Design the body of the lower axial magnet in a magnetically levitated vacuum pump. It pulls the shaft's thrust disc down, against an equal magnet above.

Heights are below the disc's underside; radii are from the shaft axis.
- Disc: 82 mm across. Magnetic gap 0.5 mm.
- Coil: 150 turns, 1.7 A, ring 54.2 to 71.8 mm across, 8.5 mm high. Its leads go down at radius 32 mm, through a PEEK bush 4 mm across and 5 mm long that is glued into this part.
- Shaft nut: 30 mm across, reaching down to 9.5 mm.
- Spacer ring, 84 to 89.9 mm across, underside at 0.5 mm. This part must press it, and the upper magnet and touchdown bearings above it, against a lip in the base.
- Base: 90 mm bore; face at 9.2 mm with four M4 threads at radius 50 mm, every 90°.
- Sensor carrier: flat seat at 14.5 mm, boss 39.95 mm across and 3 mm high, three M3 screws at radius 23.5 mm.
- Load: the 8.6 kg rotor when it lands, 84 N plus shock.
- Vacuum with nitrogen purge; air when vented.
- 400 a year.

The part has to carry magnetic flux and also act as a clamp.

- **Material:** mild steel S235 carries the flux. It is turned, and nickel plated because bare steel would rust when the pump is vented.
- **Poles:** a groove 9 mm deep, 54 to 72 mm across, takes the coil and leaves a pole ring on each side. The outer ring reaches 89.9 mm, so its inner part faces the disc and its edge carries the spacer.
- **Floor:** the gap field is µ₀ × 150 × 1.7 / (2 × 0.0005) = 0.32 T. The inner pole has 1,034 mm², the 5 mm floor beside it 2π × 27 × 5 = 848 mm². It sees about 0.39 T, far from saturation.
- **Flange:** 110 mm across and 5 mm thick, with four 4.5 mm holes. It stops 0.3 mm short of the base, so the screws clamp the stack and not the flange.
- **Bore:** 40 mm clears the nut by 5 mm all round and centres the sensor carrier. The carrier's M3 threads sit midway in the inner pole.
- **Leads:** a 4 mm hole through the groove's floor takes the bush, which keeps the wires off the steel edges.

The model, in build123d:

```python
"""Lower yoke. Its z = 0 is the sensor carrier's seat, 14.5 mm below the disc's underside, and z points up.

Constants ending in _Z are heights over the pump's floor; many belong to its other parts.
"""

from math import cos, dist, radians, sin, tan
from build123d import *

EDGE = 0.5  # chamfer on turned edges
SLIP = 0.025  # radial play of bonded seats
REGISTER = 0.01  # radial play of the registers between sensors and touchdown bearings
SHRINK = 0.03  # radial interference of the rings on the shaft; seats and bores are ground
CLEAR = {3: 3.4, 4: 4.5, 6: 6.6, 10: 10.5}  # clearance holes
PITCH = {3: 0.5, 4: 0.7, 6: 1, 8: 1.25, 10: 1.5, 12: 1.75}
TAP_DRILL = {3: 2.5, 4: 3.3, 6: 5, 8: 6.8, 10: 8.5, 12: 10.2}
THREAD = {3: 8, 4: 10, 6: 16, 8: 12, 10: 18, 12: 24}  # depth of blind threads
DOWN = (Align.CENTER, Align.CENTER, Align.MAX)


def polar(r, angle):
    return r * cos(radians(angle)), r * sin(radians(angle))


def circle_of(r, count, start=0):
    return [polar(r, start + 360 * k / count) for k in range(count)]


TOP_Z, FLANGE_R, FLANGE_T, INLET_R = 411.5, 167.5, 16, 130.5
BARREL_R, NECK_Z, BORE_R, WELD_SEAT, WELD_VEE = 149, 372, 142.5, 2, 3
NECK_R, NECK_BORE_R, SHOULDER_Z = 143, 138.5, 370
JOINT_Z, FOOT_T = 155, 16  # the foot seats on the base; its screws are A4-80, at 9 Nm
FLANGE_Z = TOP_Z - FLANGE_T
BARREL_Z, STACK_TOP_Z = JOINT_Z + FOOT_T - WELD_SEAT, FLANGE_Z + WELD_SEAT
ROTOR_Z = 248
DISC_Z = 258
DISC_R = 109
SKIRT_R = 108
BELL_Z = 305.5
CROWN_R = 46
HUB_Z = 322
PILOT_R = 14
PILOT_SEAT = 8
SLEEVE_Z, SLEEVE_R, SLEEVE_T = 173, 106.5, 2  # glass fibre grows more than the rotor, so it sits inside the skirt and speed presses it home
LOW_ROW, MID_ROW, SECOND_ROW, FIRST_ROW = (6, 81.5, 32), (6, 81.5, 40), (8.5, 62.5, 40), (8.5, 60, 40)
STATOR_Z = [266.5, 282.5, 298.5, 314.5, 333.5, 358]
STATOR_ROWS = [LOW_ROW, LOW_ROW, MID_ROW, MID_ROW, SECOND_ROW, FIRST_ROW]
SHROUD_R, RIM_R, STACK_R, STEP, RIM_PLAY = 131, 138, 142, 2, 0.05
SPACER_Z = [z + row[0] for z, row in zip(STATOR_Z, STATOR_ROWS)]
STACK_RING, STACK_GAP, STACK_REBATE = (266, 4), 0.5, 2.7  # an O-ring presses the stack down with about 4 kN and takes up its growth
SPACER_H = [top - z for z, top in zip(SPACER_Z, STATOR_Z[1:] + [STACK_TOP_Z - STACK_GAP])]
DRAG_Z, DRAG_H, DRAG_GAP = 163, 99, 1.1  # at full speed the sleeve grows 0.6 and leaves a gap of 0.5
DRAG_R = SLEEVE_R + DRAG_GAP
BASE_Z, BASE_R = 93, 160
SPIGOT_Z, SPIGOT_R, SPIGOT_BORE_R = 168, BORE_R - 0.1, 133
GLAND_Z = 159
GLAND_W = 4
GLAND_R = BORE_R - 2.3
CHANNEL_Z = 147
BOSS_Z = 158
BOSS_R = 65
LIP_R = 21
RELIEF_Z, RELIEF_R, WELL_Z, WELL_R = 104, 125, 109.3, 66
AXIAL_ANGLE = 225
LEAD_HOLE = 4
LEAD_AT = polar(32, AXIAL_ANGLE)
COVER_Z = 88
COVER_T = 8
COVER_R = 150
EXHAUST_END = 181
EXHAUST_FLAT = 157.5
KF_R, KF_RIM, KF_RECESS_R, KF_RECESS, KF_TAPER, KF_TUBE_R, KF_BORE_R = 27.5, 3, 20.6, 2.5, 15, 22, 19
STUB_L = EXHAUST_END - EXHAUST_FLAT
STUB_PLATE = 54
STUB_T = 5
COLUMN_R, COLUMN_BORE_R, COLUMN_FOOT_R, COLUMN_FOOT_Z, ROOM_Z, BELL_GAP = 65, 49, 78, 180, 162, 2.5
UPPER_BEARING, UPPER_BEARING_Z = (60, 85, 13), 304
LOWER_BEARING, LOWER_BEARING_Z = (25, 47, 12), 130
CAP_Z, CAP_TOP_Z, CAP_SEAT_R, CAP_LIP_R, CAP_ROOM = 300, HUB_Z - BELL_GAP, 52, 39.5, 0.7  # room for the scatter in height of the laminated cores
CAP_LIP_Z = UPPER_BEARING_Z + UPPER_BEARING[2] + CAP_ROOM
RETAINER_H, SENSOR_H, SHORT_RING, LONG_RING, UPPER_H, MOTOR_H, LOWER_H = 8, 8, 6, 18.5, 22, 32, 14
RETAINER_Z = UPPER_BEARING_Z - RETAINER_H
UPPER_Z = RETAINER_Z - SENSOR_H - SHORT_RING - UPPER_H
MOTOR_Z = UPPER_Z - LONG_RING - MOTOR_H
LOWER_Z = MOTOR_Z - LONG_RING - LOWER_H
RING_R = COLUMN_BORE_R - SLIP
RING_BORE_R = 46
TOUCH, TOUCH_AXIAL, THRUST_GAP = 0.15, 0.2, 0.5  # play in the touchdown bearings; magnetic gap
JOURNAL_R, SHAFT_R, MAGNET_R, TARGET_H, OVERHANG = UPPER_BEARING[0] / 2 - TOUCH, 23, 25.5, 14, 1
SHAFT_SLEEVE_H = LONG_RING - OVERHANG
HEAD_Z = UPPER_Z + UPPER_H + OVERHANG + TARGET_H
SHAFT_Z = 109
COLLAR_R = 15
SEAT_R = 9
NUT_D = 16
THRUST_Z, THRUST_T, THRUST_R = 118.5, 5, 41
PAIR_TOP_Z = LOWER_BEARING_Z + 2 * LOWER_BEARING[2]
YOKE_GAP = 0.3  # the yokes stand clear of the base, so their screws clamp the lower bearings against its lip
YOKE_R, YOKE_BORE_R, YOKE_NECK_R, YOKE_TOP_Z, YOKE_Z, YOKE_FLANGE_R, YOKE_FLANGE_T = 45, 20, 28, 144, 104, 55, 5
LOWER_POLE_Z, UPPER_POLE_Z = THRUST_Z - THRUST_GAP, THRUST_Z + THRUST_T + THRUST_GAP
COIL_SLOT_R, COIL_SLOT = (27, 36), 9
YOKE_SCREWS, CARRIER_SCREWS = circle_of(50, 4, 0), circle_of(23.5, 3, 60)
CARRIER_R = 30
CARRIER_T = 4
CARRIER_BOSS = 3


def lowered(z, *points):
    return [(p[0], p[1] - z, *p[2:]) for p in points]


def ring(bore, outside, height):
    return [(bore, 0), (outside, 0), (outside, height), (bore, height)]


def spacer_section(row):
    """The skirt goes round the stator's rim and centres on the step of the ring below."""
    height, skirt = SPACER_H[row], STATOR_ROWS[row][0] + STEP
    return [(SHROUD_R, 0), (RIM_R + RIM_PLAY, 0), (RIM_R + RIM_PLAY, -skirt), (STACK_R, -skirt), (STACK_R, height - STEP - EDGE),
            (RIM_R, height - STEP - EDGE), (RIM_R, height), (SHROUD_R, height)]


def top_spacer_section():
    """It steps in under the casing's neck, and has a rebate for the O-ring."""
    height, rebate = SPACER_H[-1], STACK_RING[0] / 2
    return spacer_section(-1)[:4] + [(STACK_R, 0), (RIM_R, SHOULDER_Z - STACK_GAP - SPACER_Z[-1]), (RIM_R, height - STACK_REBATE), (rebate, height - STACK_REBATE), (rebate, height), (SHROUD_R, height)]


KF_BACK = STUB_L - KF_RIM - (KF_R - KF_TUBE_R) * tan(radians(KF_TAPER))
SECTION = {
    "inlet_flange": [(INLET_R, WELD_SEAT), (NECK_R + SLIP, WELD_SEAT), (NECK_R + SLIP, 0), (FLANGE_R, 0, 1), (FLANGE_R, FLANGE_T, 1), (INLET_R, FLANGE_T)],
    "barrel": lowered(BARREL_Z, (BORE_R, BARREL_Z, 1.5 * WELD_VEE), (BARREL_R, BARREL_Z), (BARREL_R, NECK_Z), (NECK_R, NECK_Z + 2), (NECK_R, STACK_TOP_Z),
                      (NECK_BORE_R, STACK_TOP_Z, WELD_VEE), (NECK_BORE_R, SHOULDER_Z, 0), (BORE_R, SHOULDER_Z)),
    "foot_flange": [(BORE_R + 1, 0), (BASE_R, 0), (BASE_R, FOOT_T), (BARREL_R + SLIP, FOOT_T, 0.3), (BARREL_R + SLIP, FOOT_T - WELD_SEAT),
                    (BORE_R, FOOT_T - WELD_SEAT, WELD_VEE / 2), (BORE_R, 2.5)],
    "drag_sleeve": ring(SLEEVE_R - SLEEVE_T, SLEEVE_R, DISC_Z - SLEEVE_Z),
    "drag_stator": lowered(DRAG_Z, (DRAG_R, DRAG_Z, 0), (SPIGOT_BORE_R - 2 * SLIP, DRAG_Z), (SPIGOT_BORE_R - 2 * SLIP, SPIGOT_Z), (STACK_R, SPIGOT_Z),
                           (STACK_R, STATOR_Z[0] - STEP - EDGE), (RIM_R, STATOR_Z[0] - STEP - EDGE), (RIM_R, STATOR_Z[0]), (SHROUD_R, STATOR_Z[0]),
                           (SHROUD_R - 8, DRAG_Z + DRAG_H), (DISC_R + DRAG_GAP, DRAG_Z + DRAG_H, 0), (SKIRT_R + DRAG_GAP, ROTOR_Z - 2), (DRAG_R, ROTOR_Z - 4)),
    "base": lowered(BASE_Z, (COVER_R + EDGE, BASE_Z), (BASE_R, BASE_Z), (BASE_R, JOINT_Z), (SPIGOT_R, JOINT_Z), (SPIGOT_R, GLAND_Z, 0), (GLAND_R, GLAND_Z),
                    (GLAND_R, GLAND_Z + GLAND_W), (SPIGOT_R, GLAND_Z + GLAND_W, 0), (SPIGOT_R, SPIGOT_Z), (SPIGOT_BORE_R, SPIGOT_Z), (SPIGOT_BORE_R, BOSS_Z),
                    (LIP_R, BOSS_Z), (LIP_R, PAIR_TOP_Z), (YOKE_NECK_R + EDGE, PAIR_TOP_Z), (YOKE_NECK_R + EDGE, YOKE_TOP_Z + YOKE_GAP), (YOKE_R, YOKE_TOP_Z + YOKE_GAP),
                    (YOKE_R, WELL_Z), (WELL_R, WELL_Z), (WELL_R, RELIEF_Z), (RELIEF_R, RELIEF_Z), (RELIEF_R, COVER_Z + COVER_T), (COVER_R + EDGE, COVER_Z + COVER_T)),
    "column": lowered(CHANNEL_Z, (BOSS_R + REGISTER, CHANNEL_Z), (COLUMN_FOOT_R, CHANNEL_Z), (COLUMN_FOOT_R, COLUMN_FOOT_Z), (COLUMN_R, COLUMN_FOOT_Z), (COLUMN_R, CAP_Z),
                      (CAP_SEAT_R - REGISTER, CAP_Z), (CAP_SEAT_R - REGISTER, CAP_Z + 3), (COLUMN_BORE_R, CAP_Z + 3), (COLUMN_BORE_R, LOWER_Z), (RING_BORE_R, LOWER_Z),
                      (RING_BORE_R, LOWER_Z - SHORT_RING), (COLUMN_BORE_R, LOWER_Z - SHORT_RING), (COLUMN_BORE_R, ROOM_Z), (BOSS_R + REGISTER, ROOM_Z)),
    "bearing_cap": lowered(CAP_Z, (CAP_SEAT_R, CAP_Z), (COLUMN_R, CAP_Z), (COLUMN_R, BELL_Z - 2), (CROWN_R - 1, CAP_TOP_Z), (CAP_LIP_R, CAP_TOP_Z), (CAP_LIP_R, CAP_LIP_Z),
                           (UPPER_BEARING[1] / 2, CAP_LIP_Z), (UPPER_BEARING[1] / 2, UPPER_BEARING_Z + CAP_ROOM), (CAP_SEAT_R, UPPER_BEARING_Z + CAP_ROOM)),
    "shaft": lowered(SHAFT_Z, (0, SHAFT_Z), (NUT_D / 2, SHAFT_Z, 1), (NUT_D / 2, THRUST_Z + 3), (SEAT_R - 0.01, THRUST_Z + 3, 0.3), (SEAT_R - 0.01, LOWER_BEARING_Z - TOUCH_AXIAL),
                     (LOWER_BEARING[0] / 2 - TOUCH, LOWER_BEARING_Z - TOUCH_AXIAL), (LOWER_BEARING[0] / 2 - TOUCH, PAIR_TOP_Z + TOUCH_AXIAL),
                     (COLLAR_R, PAIR_TOP_Z + TOUCH_AXIAL), (COLLAR_R, ROOM_Z - 1), (SHAFT_R, ROOM_Z - 1, 1), (SHAFT_R, HEAD_Z), (JOURNAL_R, HEAD_Z), (JOURNAL_R, HUB_Z),
                     (PILOT_R, HUB_Z), (PILOT_R, HUB_Z - PILOT_SEAT), (0, HUB_Z - PILOT_SEAT)),
    "target_ring": ring(SHAFT_R - SHRINK, JOURNAL_R, TARGET_H),
    "shaft_sleeve": ring(SHAFT_R - SHRINK, JOURNAL_R, SHAFT_SLEEVE_H),
    "magnet_jacket": ring(MAGNET_R - SHRINK, JOURNAL_R, MOTOR_H),
    "thrust_disc": lowered(THRUST_Z, (SEAT_R, THRUST_Z), (THRUST_R, THRUST_Z), (THRUST_R, THRUST_Z + THRUST_T), (COLLAR_R, THRUST_Z + THRUST_T),
                           (COLLAR_R, LOWER_BEARING_Z - TOUCH_AXIAL), (SEAT_R, LOWER_BEARING_Z - TOUCH_AXIAL)),
    "target_nut": ring(NUT_D / 2, COLLAR_R, THRUST_Z - SHAFT_Z),
    "upper_yoke": lowered(UPPER_POLE_Z, (YOKE_BORE_R, UPPER_POLE_Z), (YOKE_R - REGISTER, UPPER_POLE_Z), (YOKE_R - REGISTER, YOKE_TOP_Z), (YOKE_NECK_R, YOKE_TOP_Z),
                          (YOKE_NECK_R, PAIR_TOP_Z - EDGE), (LOWER_BEARING[1] / 2, PAIR_TOP_Z - EDGE), (LOWER_BEARING[1] / 2, LOWER_BEARING_Z), (YOKE_BORE_R, LOWER_BEARING_Z)),
    "lower_yoke": [(YOKE_BORE_R, 0), (YOKE_FLANGE_R, 0), (YOKE_FLANGE_R, YOKE_FLANGE_T), (YOKE_R - 2 * SLIP, YOKE_FLANGE_T), (YOKE_R - 2 * SLIP, LOWER_POLE_Z - YOKE_Z),
                   (YOKE_BORE_R, LOWER_POLE_Z - YOKE_Z)],
    "yoke_spacer": ring(THRUST_R + 1, YOKE_R - 2 * SLIP, UPPER_POLE_Z - LOWER_POLE_Z),
    "sensor_carrier": [(0, 0), (CARRIER_R, 0), (CARRIER_R, CARRIER_T), (YOKE_BORE_R - SLIP, CARRIER_T), (YOKE_BORE_R - SLIP, CARRIER_T + CARRIER_BOSS), (0, CARRIER_T + CARRIER_BOSS)],
    "bearing_retainer": ring(CAP_LIP_R, RING_R, RETAINER_H),
    "short_ring": ring(RING_BORE_R, RING_R, SHORT_RING),
    "long_ring": ring(RING_BORE_R, RING_R, LONG_RING),
    "exhaust_stub": [(KF_BORE_R, 0), (STUB_PLATE * 0.7, 0, 0), (STUB_PLATE * 0.7, STUB_T, 0), (KF_TUBE_R, STUB_T), (KF_TUBE_R, KF_BACK), (KF_R, STUB_L - KF_RIM),
                     (KF_R, STUB_L, 0.2), (KF_RECESS_R, STUB_L, 0.2), (KF_RECESS_R, STUB_L - KF_RECESS), (KF_BORE_R, STUB_L - KF_RECESS)],
    "low_spacer": spacer_section(0), "vented_spacer": spacer_section(3), "high_spacer": spacer_section(4), "top_spacer": top_spacer_section(),
}


def chamfered(section):
    """The section's points, with its square outer corners broken."""
    points = []
    for a, b, c in zip(section[-1:] + section[:-1], section, section[1:] + section[:1]):
        back, on = [[(p[k] - b[k]) / dist(p[:2], b[:2]) for k in (0, 1)] for p in (a, c)]
        square = b[0] > 0 and on[0] * back[1] - on[1] * back[0] > 0.999
        size = b[2] if len(b) > 2 else EDGE * square
        points += [(b[0] + size * way[0], b[1] + size * way[1]) for way in (back, on)] if size else [b[:2]]
    return points


def turned(section):
    with BuildPart() as piece:
        with BuildSketch(Plane.XZ):
            Polygon(*chamfered(section), align=None)
        revolve(axis=Axis.Z)
    return piece.part


def from_below(places, z):
    return Locations(*[Location((x, y, z), (180, 0, 0)) for x, y in places])


def tapped(d, depth=None):
    """A blind thread at each current place, drilled three pitches deeper."""
    depth = depth or THREAD[d]
    Cylinder(d / 2, depth, align=DOWN, mode=Mode.SUBTRACT)
    Cylinder(TAP_DRILL[d] / 2, depth + 3 * PITCH[d], align=DOWN, mode=Mode.SUBTRACT)


def annulus(bore, outside, height):
    with BuildPart() as piece:
        with BuildSketch():
            Circle(outside)
            Circle(bore, mode=Mode.SUBTRACT)
        extrude(amount=height)
    return piece.part


with BuildPart() as yoke:
    add(turned(SECTION["lower_yoke"]))
    add(Pos(0, 0, LOWER_POLE_Z - YOKE_Z - COIL_SLOT) * annulus(*COIL_SLOT_R, COIL_SLOT), mode=Mode.SUBTRACT)
    with Locations(LEAD_AT):
        Hole(LEAD_HOLE / 2)
    with Locations(*YOKE_SCREWS):
        Hole(CLEAR[4] / 2)
    with from_below(CARRIER_SCREWS, 0):
        tapped(3)

result = yoke.part
```
